Service staff turn an outdoor isolator through 75° with this part and padlock it at OFF. Depths are from the lid's outer face, positive inward; angles are from the pointer.

- Lid collar: 60 mm outside, 55.6 mm bore, 11 mm forward, round a dish 4.5 mm deep. At OFF its two 10 x 9 mm windows lie parallel to the pointer line, 13.5 mm off it, left at the pointer's end and right at the tail (seen from the front), centred at −4.7 mm. Shackles to 8 mm.
- Bearing: 12.2 mm bore, face at 2.1 mm, end at 8.5 mm; 12 x 2 mm O-ring in a 15.2 mm gland to 5.3 mm, with a 20° lead-in down to 3.2 mm; behind it a 1.2 mm clip for a 10 mm groove.
- Lid stops: radius 20 to 26.5 mm, depth 2.3 to 4.5 mm, faces 41.5° each side of mid-travel, centred 90° and 270° from the pointer.
- Driven socket: 11.2 mm bore, 8.5 mm across flats parallel to the pointer, depth 11.7 to 19.5 mm.
- 3 N·m by gloved hand, outdoors; 50,000 a year.

Grip, pointer, stops and stem make one polycarbonate moulding, so no joint lies between the hand and the switch.

A 10.5 mm bar between two deep pockets gives gloved fingers a hold. It is hollow from behind, with walls of about 2 mm. Round the stem's bore the plastic is 3.4 to 4.6 mm thick, and at the corners where the bar joins the knob's round wall about 5.5 mm, so a shallow sink may show at the bar's middle and ends. The padlock windows open into these pockets beside the bar, which leaves a shackle the pocket's length. Two slides form them; as these draw apart along the bar, each can also form half of the clip's groove, an undercut all round the stem.

Two lugs 8° wide fit between the lid's stops: 41.5° less their 4° half width gives 37.5° each way. At 3 N·m each takes 65 N at 23 mm radius, about 7 MPa at the root.

The 12 mm stem, less its draft, squeezes the O-ring 19% in its gland. Past the clip's groove it narrows to 11 mm with flats 8.4 mm apart. The stem's bore is oblong, 4.4 x 6.8 mm, which keeps about 2 mm of wall behind both flats and rounds. The brim, 59 mm across, covers the gap to the collar.

The model, in build123d:

```python
"""Knob. z = 0 is the lid's outer face and +z points inward. The pointer lies along +y, but angles here run from +x."""

from build123d import *

DRAFT = 0.6
PLAY = 0.1
WALL = 2
SIDES = (-1, 1)
CUT = Mode.SUBTRACT
LID_T = 2.5
ENGRAVE = 0.4
COLLAR_D = 60
DISH_Z = 4.5
HUB_Z = 8.5
GLAND_D = 15.2
GLAND_LEAD = 1.2
LUG_IN, LUG_OUT, LUG_ANGLE = 20, 26.5, 8
LOCK_W, LOCK_H, LOCK_X, LOCK_Z = 10, 9, 13.5, -4.7  # windows for two 8 mm shackles
KNOB_D, KNOB_H, KNOB_RIM_H, KNOB_BODY, BRIM_Z = 59, 17, 13.5, 54.6, -11.4
GRIP_D, GRIP_R, BAR_W = 49.4, 5, 10.5
FLUTE_FROM, FLUTE_TO, FLUTE_END, FLUTE_WAIST = -24, 14.5, 4.5, 1.6
POINTER_FROM, POINTER_TO, POINTER_W = 17.2, 24.6, 5.8
STEM_D, STEM_END, STEM_FLATS, STEM_BORE, FLATS_Z, STEM_Z = 12, 11, 8.4, 4.4, 11.5, 19
CLIP_GROOVE = 10
CLIP_T = 1.2


def level(z):
    return Plane.XY.offset(z)


def drafted(sketch, z0, z1, mode=Mode.ADD, taper=DRAFT):
    """Extrudes a sketch from height z0 to z1, up or down, narrowing by the draft."""
    solids = [Solid.extrude(face, (0, 0, abs(z1 - z0))) for face in sketch.faces()]
    if taper:
        solids = [solid.draft(solid.faces().sort_by(Axis.Z)[1:-1], Plane.XY, taper) for solid in solids]
    add([Pos(0, 0, z0) * (solid if z1 > z0 else solid.mirror(Plane.XY)) for solid in solids], mode=mode)


def block(x0, x1, y0, y1, z0, z1, mode=Mode.ADD, xs=(1,), ys=(1,), rows=(0,)):
    """Drafted ribs or pockets, mirrored by the signs in xs and ys, and repeated at each y in rows."""
    with BuildSketch() as outline:
        with Locations([(i * (x0 + x1) / 2, row + j * (y0 + y1) / 2) for i in xs for j in ys for row in rows]):
            Rectangle(abs(x1 - x0), abs(y1 - y0))
    drafted(outline.sketch, z0, z1, mode)


def pad(length, width, radius, z0, z1, mode=Mode.ADD, at=((0, 0),), taper=DRAFT):
    """Drafted pads or pockets with round corners."""
    with BuildSketch() as outline:
        with Locations(*at):
            RectangleRounded(length, width, radius)
    drafted(outline.sketch, z0, z1, mode, taper)


def post(diameter, z0, z1, mode=Mode.ADD, at=((0, 0),), taper=DRAFT):
    """Drafted round bosses or holes."""
    with BuildSketch() as outline:
        with Locations(*at):
            Circle(diameter / 2)
    drafted(outline.sketch, z0, z1, mode, taper)


def stop_lugs(angle, z0, z1):
    """Two opposed lugs with radial faces."""
    corners = [Vector(r, 0).rotate(Axis.Z, side * LUG_ANGLE / 2) for r, side in ((LUG_IN, -1), (LUG_OUT, -1), (LUG_OUT, 1), (LUG_IN, 1))]
    with BuildSketch(level(z0)) as outline:
        with PolarLocations(0, 2, angle):
            Polygon(*corners, align=None)
    extrude(outline.sketch, z1 - z0)


def lock_windows():
    """The two padlock windows, as solids that narrow inward. They run beside the grip bar, so a shackle has the pocket's whole length."""
    with BuildPart() as windows:
        for turn in (0, 180):
            with BuildSketch(Plane.XZ.rotated((0, 0, turn)).offset(COLLAR_D / 2)):
                with Locations((-LOCK_X, LOCK_Z)):
                    RectangleRounded(LOCK_W, LOCK_H, 3)
            extrude(amount=-16, taper=DRAFT)
    return windows.part


def dome(lift):
    """All that lies behind the knob's domed face, raised by lift."""
    rise = KNOB_H - KNOB_RIM_H
    radius = (KNOB_D**2 / 4 + rise**2) / (2 * rise)
    return Pos(0, 0, radius - KNOB_H - lift) * Rot(0, -90, 0) * Solid.make_sphere(radius)


windows = lock_windows()
with BuildSketch() as grips:
    Circle(GRIP_D / 2)
    Rectangle(BAR_W, KNOB_D, mode=CUT)
    fillet(grips.vertices(), GRIP_R)
with BuildPart() as pockets:
    drafted(grips.sketch, -KNOB_H - 1, 0)
    fillet(pockets.edges().group_by(Axis.Z)[-1], 1.5)
with BuildPart() as core:  # the bar is hollow from behind
    block(WALL - BAR_W / 2, BAR_W / 2 - WALL, GLAND_D / 2 - 0.1, GRIP_D / 2 - 4, WALL, -KNOB_H, ys=SIDES)
    post(8, WALL, -KNOB_H, at=[(0, side * (GRIP_D / 2 - 3.6)) for side in SIDES])
    add(dome(-LID_T), mode=Mode.INTERSECT)
with BuildPart() as flute:
    with BuildSketch(level(-KNOB_H - 1)):
        with BuildLine():
            for side in SIDES:
                ThreePointArc((side * FLUTE_END / 2, FLUTE_FROM), (side * FLUTE_WAIST / 2, (FLUTE_FROM + FLUTE_TO) / 2), (side * FLUTE_END / 2, FLUTE_TO))
            for y in (FLUTE_FROM, FLUTE_TO):
                Line((-FLUTE_END / 2, y), (FLUTE_END / 2, y))
        make_face()
    extrude(amount=5, dir=(0, 0, 1))
    add(dome(-ENGRAVE), mode=CUT)
with BuildPart() as pointer:  # moulded in one with the knob
    with BuildSketch(level(-KNOB_RIM_H)):
        Polygon((-POINTER_W / 2, POINTER_FROM), (POINTER_W / 2, POINTER_FROM), (0, POINTER_TO), align=None)
    extrude(amount=-4)
    add(dome(0.6), mode=Mode.INTERSECT)
with BuildPart() as knob:
    post(KNOB_D, BRIM_Z, -KNOB_H - 1)
    add(dome(0), mode=Mode.INTERSECT)
    post(KNOB_BODY, BRIM_Z, WALL)
    add(pockets.part, mode=CUT)
    fillet(knob.faces().filter_by(GeomType.SPHERE).sort_by(SortBy.AREA)[-1].edges(), 0.8)
    add([core.part, flute.part, windows], mode=CUT)
    add(pointer.part)
    stop_lugs(0, WALL, DISH_Z - 0.3)
    post(GLAND_D - 0.4, WALL, WALL + GLAND_LEAD / 2)  # keeps the O-ring below the gland's lead-in
    post(STEM_D, WALL, FLATS_Z)
    chamfer(knob.edges().group_by(Axis.Z)[-1], 0.3)
    with BuildSketch(level(FLATS_Z)):  # driving flats
        Circle(STEM_END / 2)
        Rectangle(STEM_FLATS, STEM_D, mode=Mode.INTERSECT)
    extrude(amount=STEM_Z - FLATS_Z, taper=DRAFT)
    chamfer(knob.edges().group_by(Axis.Z)[-1], 0.6)
    with BuildSketch(level(HUB_Z)):  # groove for the DIN 6799 clip
        Circle(STEM_D)
        Circle(CLIP_GROOVE / 2, mode=CUT)
    extrude(amount=CLIP_T + 2 * PLAY, mode=CUT)
    pad(STEM_BORE, STEM_BORE + 2.4, 2.1, STEM_Z, LID_T - KNOB_H, CUT)

result = knob.part
```
